Job: the upper back of a robot, from the shoulder blades to the neck. It hides drives and wiring and comes off for service. One per robot, ten robots a year.

From the floor at the body's centre (x left, y back, z up): the frame's rear plate has its face at y 42 and M3 threads at x ±26, z 1232 and 1310. Leads arch over each shoulder drive and peak at x ±87, y 10, z 1344. The front chest shell ends at y −7.5. Shoulder sockets cover the sides from about x ±130 outward, below about z 1330. The lower back's cover ends at z 1190 in the middle, and its edge falls to about z 1171 at x ±105. Each hand's cable passes at x ±112, y −32, z 1221. The neck's collar turns above z 1415. Keep inside x ±160 for the arms and in front of y 125. Expect a hand's push and indoor air.

The leads over the shoulders decide the form. The cover can't be a flat lid on the frame; it has to dome forward over them and meet the front shell at y −4.5, leaving a 3 mm joint. That double curve, ten times a year, calls for sintering: PA12, 2.5 mm thick, sanded and painted.

At its fullest the back reaches y 110, and it draws in toward the neck, with its edge at about z 1365 in the middle, clear of the collar. The lower edge runs level at z 1200, some 10 mm above the next cover in the middle. That cover falls outward, so the gap grows to about 35 mm at the widest, near x ±116, but at x ±112 the edge lies some 20 mm below the hand's cable and hides it from straight behind. An edge that climbed to z 1225 at x ±105 would leave 54 mm there, and the cable would show through it. The sides are trimmed to about x 127 at shoulder height for the sockets.

It stands on the frame by four hollow posts, 11 mm across, which end in 3 mm floors. M3 screws sit at the bottom of their 7 mm bores, out of sight from most angles and easy to reach with a long driver. All four lie within 26 mm of the middle, so the wide edges hang free and don't press on the wiring.

The part in build123d (millimetres):

```python
"""Chest back."""

import math
from bisect import bisect
from functools import cache
from itertools import accumulate
from build123d import *

CLEAR = {2: 2.4, 2.5: 2.9, 3: 3.4, 4: 4.5, 5: 5.5, 6: 6.6, 8: 9}
CHEST_Y = 36
CHEST_T = 6
CHEST_BACK_SCREWS = [(x, z) for x in (-26, 26) for z in (1232, 1310)]
WALL = 2.5
WELL_D = 11
WELL_BORE = 7
WELL_FLOOR = 3


def centred(rows, n, mid=0):
    return tuple((z, -half, half, front, back, rest[0] if rest else n, mid) for z, half, front, back, *rest in rows)


CHEST = centred([(1192, 142, -112, 92, 3.3), (1225, 148, -118, 104, 3.3), (1265, 153, -117, 110, 3.2), (1310, 156, -104, 104, 3), (1338, 155, -88, 90, 2.8),
                 (1353, 144, -77, 78, 2.6), (1368, 114, -63, 68, 2.4), (1388, 82, -46, 56, 2.2), (1420, 52, -30, 44, 2.2)], 3, -6)
RIDGE_H = 3
RIDGE_W = 24
CHEST_BACK_EDGE = [(0, 1200), (50, 1200), (90, 1200), (118, 1200, 8), (127, 1265), (142, 1312), (154, 1346, 2), (154, 1400, 1), (72, 1400, 2), (50, 1376), (25, 1366), (0, 1365)]  # level below, to hide the hands' cables
Y = Vector(0, 1, 0)
Z = Vector(0, 0, 1)
O = Vector(0, 0, 0)


def at_y(y, points, dx=0, dz=0):
    return [Vector(x + dx, y, z + dz) for x, z in points]


def across_y(y):
    """A sketch plane (x, z) at y; it looks toward -y."""
    return Plane.XZ.offset(-y)


def rod(at, way, d, length):
    return Solid.make_cylinder(d / 2, length, Plane(Vector(at), z_dir=way))


def drill(points, way, d, depth):
    add([rod(p, way, d, depth) for p in points], mode=Mode.SUBTRACT)


def symmetric(half):
    """A whole outline from its right half."""
    return [*half, *((-p[0], *p[1:]) for p in reversed(half) if p[0])]


UPRIGHT = Plane(O, x_dir=Z, z_dir=Y)


def smooth(fine, spans, start, end):
    """A spline through even steps along these points; it leaves and arrives in the given directions."""
    run = [0, *accumulate((b - a).length for a, b in zip(fine, fine[1:]))]
    spots = [(bisect(run, s := run[-1] * k / spans) - 1, s) for k in range(1, spans)]
    points = [fine[0], *(fine[i] + (fine[i + 1] - fine[i]) * ((s - run[i]) / (run[i + 1] - run[i])) for i, s in spots), fine[-1]]
    return Edge.make_spline(points, [way.normalized() * (run[-1] / spans) for way in (start, end)], parameters=list(range(spans + 1)), scale=False)


def cross_section(x, y0, y1, z0, z1, above, below, mid, ridge=None):
    """Two half superellipses across X that meet at their widest line, mid; the lower one may rise to a crease at y = ridge."""
    y, half = (y0 + y1) / 2, (y1 - y0) / 2

    def arc(high, power, start=0, end=math.pi):
        turns = [start + (end - start) * k / 200 for k in range(201)]
        return [Vector(x, y + half * math.copysign(abs(math.cos(t)) ** (2 / power), math.cos(t)), mid + high * round(math.sin(t), 12) ** (2 / power)) for t in turns]

    back = smooth(arc(z1 - mid, above), 12, Z, -Z)
    if ridge is None:
        return Wire([back, smooth(arc(z0 - mid, below), 12, -Z, Z)])
    crest, wide = math.acos(math.copysign(abs((ridge - y) / half) ** (below / 2), ridge - y)), min(RIDGE_W, ridge - y0, y1 - ridge)
    up, down = ([p - Z * RIDGE_H * max(0, 1 - abs(p.Y - ridge) / wide) ** 2 for p in arc(z0 - mid, below, *span)] for span in ((0, crest), (crest, math.pi)))
    return Wire([back, smooth(up, 6, -Z, up[-1] - up[-2]), smooth(down, 6, down[1] - down[0], Z)])


def evened(rows):
    """Rows at even steps, on curves that pass through the given ones and never overshoot them."""
    steps = [math.hypot(b[0] - a[0], max(abs(v - u) for u, v in zip(a[1:5], b[1:5]))) for a, b in zip(rows, rows[1:])]
    rates = [[(v - u) / h for u, v in zip(a, b)] for a, b, h in zip(rows, rows[1:], steps)]
    slopes = [rates[0], *([2 * p * q / (p + q) if p * q > 0 else 0 for p, q in zip(a, b)] for a, b in zip(rates, rates[1:])), rates[-1]]
    out, count = [], min(2 * len(rows) + 2, 26)
    for i in range(count):
        s, k = i * sum(steps) / (count - 1), 0
        while k < len(steps) - 1 and s > steps[k]:
            s, k = s - steps[k], k + 1
        t, h = s / steps[k], steps[k]
        out.append([(1 + 2 * t) * (1 - t) ** 2 * a + t * (1 - t) ** 2 * h * p + t * t * (3 - 2 * t) * b + t * t * (t - 1) * h * q for a, b, p, q in zip(rows[k], rows[k + 1], slopes[k], slopes[k + 1])])
    return out


@cache
def skin(rows, inset=0.0, crown=None, along_x=False):
    """The smooth solid through the rows; with inset, the room that far inside it, which runs past its open ends."""
    rows = [(*r[:5], *(r[5] if isinstance(r[5], tuple) else (r[5], r[5])), *r[6:]) for r in rows]
    if crown:
        top, x0, x1, y0, y1, above, below, mid = rows.pop()
        apex = (y0 + y1) / 2
        for f in (0.97, 0.92, 0.85, 0.75, 0.62, 0.48, 0.33, 0.2, 0.1):
            rows.append((top - crown * (1 - math.sqrt(1 - f * f)), x0 * f, x1 * f, apex + (y0 - apex) * f, apex + (y1 - apex) * f, 2 + (above - 2) * f, 2 + (below - 2) * f, apex + (mid - apex) * f))
    rows = evened(rows)
    if inset:
        inner = []
        for k, row in enumerate(rows):
            a, b = rows[max(k - 1, 0)], rows[min(k + 1, len(rows) - 1)]
            slopes = [(b[i] - a[i]) / (b[0] - a[0]) * (-1) ** i for i in range(1, 5)]
            steepest = max(slopes, key=abs)
            rise = inset * steepest / math.hypot(1, steepest)
            inner.append([row[0] + rise, *(row[i] + (-1) ** i * (m * rise - inset * math.hypot(1, m)) for i, m in enumerate(slopes, 1)), *row[5:]])
        inner[0][0] = min(inner[0][0], rows[0][0] - 1)
        if not crown:
            inner[-1][0] = max(inner[-1][0], rows[-1][0] + 1)
        rows = inner
    return Solid.make_loft([(Plane.XY if along_x else UPRIGHT) * cross_section(*row) for row in rows])


def trim_line(points, spans=1):
    """A smooth closed curve inside these points, held into the corners that have a radius."""
    poles = []
    for before, point, after in zip(points[-1:] + points, points, points[1:] + points[:1]):
        p = Vector(point[:2])
        reach = [(Vector(q[:2]) - p).normalized() * min(1.5 * point[2], (Vector(q[:2]) - p).length / 2.2) for q in (before, after)] if len(point) > 2 else None
        poles += [p + reach[0], p, p + reach[1]] if reach else [p]
    curve = Edge.make_bspline(poles, range(len(poles) + 1), 3, periodic=True)
    return Face(Wire([curve.trim(k / spans, (k + 1) / spans) for k in range(spans)] if spans > 1 else [curve]))


def from_front(points, y0=-300, y1=300, spans=1):
    return Solid.extrude(across_y(y1) * trim_line(points, spans), -Y * (y1 - y0))


def panel(rows, *trims, wall=WALL, **form):
    """The part of a skin that lies inside all the trims, as a shell."""
    add(skin(rows, **form))
    add(skin(rows, wall, **form), mode=Mode.SUBTRACT)
    for trim in trims:
        add(trim, mode=Mode.INTERSECT)


def posts(rows, points, way, d, wall=WALL, **form):
    """Bosses from these points out to the shell."""
    add([s for p in points for s in (rod(p, way, d, 300) & skin(rows, wall / 2, **form)).solids()])


def screw_wells(rows, points, way, **form):
    """Hollow bosses whose floors take an M3 screw from outside."""
    posts(rows, points, way, WELL_D, **form)
    drill([p + way * WELL_FLOOR for p in points], way, WELL_BORE, 300)
    drill(points, way, CLEAR[3], WELL_FLOOR)


@cache
def make_chest_back():
    with BuildPart() as shell:
        panel(CHEST, from_front(symmetric(CHEST_BACK_EDGE), y0=-4.5))
        screw_wells(CHEST, at_y(CHEST_Y + CHEST_T, CHEST_BACK_SCREWS), Y)
    return shell.part


result = make_chest_back()
```
